Wanted: the lit front of a ten-step level indicator on a hand-worn device. The wearer should see ten separate steps, each evenly lit, not ten bright dots.

Ten 0603 LEDs stand in a row at 3 mm pitch on a board 1.2 mm thick. The datum is the middle of that row, on the board's face. Two plain holes of 1.2 mm go through the board, 12 mm to either side of the middle along the row and 3.25 mm off its line.

Beyond each end of the row, sewing holes begin 16.5 mm from the middle. One more, 1.5 mm wide, lies 14.5 mm along and 7.4 mm off the row's line, on the side of the two plain holes. Across the row, the board's edge is 4.4 mm away on the side opposite the two plain holes. Keep the height under 4 mm so that sleeves don't catch.

It carries no load beyond knocks and wiping with disinfectant. The yearly need is 100.

Ten steps need ten light chambers with walls between them. An injection tool for such fine cells isn't worth its cost at 100 a year, so I print the bar in opaque white resin, with cells that go right through, so that liquid resin drains from them. The print is then laid face down on a film, and 0.8 mm of milky resin, 4.3 mm³, is cast into each cell and cured.

The bar is 32 × 8 mm and 3.8 mm high, clear of the sewing holes and the board's edge. Each LED gets a cell 3 × 1.8 mm, with 1.2 mm of white wall to the next. The milky resin lies flush with the face and spreads the light. Under it the cell is 3 mm deep.

The white walls keep the steps separate: through walls of milky resin, a lit cell would also light its neighbours. The height and the short cells keep each step even. In a bar 2.8 mm high, with cells 5 mm long and 1.6 mm deep, the roof would be only 1 mm above an LED about 0.6 mm high: at the cell's ends, 2.5 mm out, direct light would fall to (1² / (1² + 2.5²))² = 2% of that in the middle, which shows as a dot. Here the milky resin lies 2.4 mm above the LED, and the ends, 1.5 mm out, get (2.4² / (2.4² + 1.5²))² = 52%, besides what the white walls throw back.

Two 1 mm pegs drop into the 1.2 mm holes and locate the bar while its epoxy sets. They are as long as the board is thick, so they don't stand out behind, and their tips are chamfered. The top edge is rounded 0.8 mm against snagging.

CAD program (OpenSCAD, mm):

```openscad
// Light bar. White walls part its ten cells, and milky resin at the face spreads each LED's light over one segment.

$fn = 96;
eps = 0.01;

BOARD_T = 1.2;
BAR_LONG = 32;
BAR_WIDE = 8;
BAR_HIGH = 3.8;
BAR_ROUND = 0.8;
SEGMENTS = 10;
BAR_PITCH = 3;
SEGMENT_SIZE = [3, 1.8];
DIFFUSER_T = 0.8;  // milky resin, cast into each cell at the face; set it to 0 for the white print, whose cells go right through
PEGS = [[-3.25, -12], [-3.25, 12]];
PEG_D = 1;

CORNER_R = 1.5 * BAR_ROUND;
PEG_CHAMFER = PEG_D / 5;

// Upright corner of the bar, with its top edge rounded
module corner() {
    rotate_extrude()
        polygon(concat(
            [[0, 0], [CORNER_R, 0]],
            [for (i = [0 : 24])
                let (a = i * 90 / 24)
                [CORNER_R - BAR_ROUND + BAR_ROUND * cos(a),
                 BAR_HIGH - BAR_ROUND + BAR_ROUND * sin(a)]],
            [[0, BAR_HIGH]]
        ));
}

module body() {
    hull()
        for (x = [-1, 1], y = [-1, 1])
            translate([x * (BAR_WIDE / 2 - CORNER_R), y * (BAR_LONG / 2 - CORNER_R), 0])
                corner();
}

module cells() {
    top = BAR_HIGH - DIFFUSER_T + (DIFFUSER_T == 0 ? eps : 0);
    for (i = [0 : SEGMENTS - 1])
        translate([-SEGMENT_SIZE[0] / 2,
                   (i - (SEGMENTS - 1) / 2) * BAR_PITCH - SEGMENT_SIZE[1] / 2,
                   -eps])
            cube([SEGMENT_SIZE[0], SEGMENT_SIZE[1], top + eps]);
}

// Peg below the bar, chamfered at its tip
module peg() {
    translate([0, 0, -BOARD_T])
        hull() {
            cylinder(d = PEG_D - 2 * PEG_CHAMFER, h = BOARD_T);
            translate([0, 0, PEG_CHAMFER])
                cylinder(d = PEG_D, h = BOARD_T - PEG_CHAMFER + eps);
        }
}

union() {
    difference() {
        body();
        cells();
    }
    for (p = PEGS)
        translate(p)
            peg();
}
```
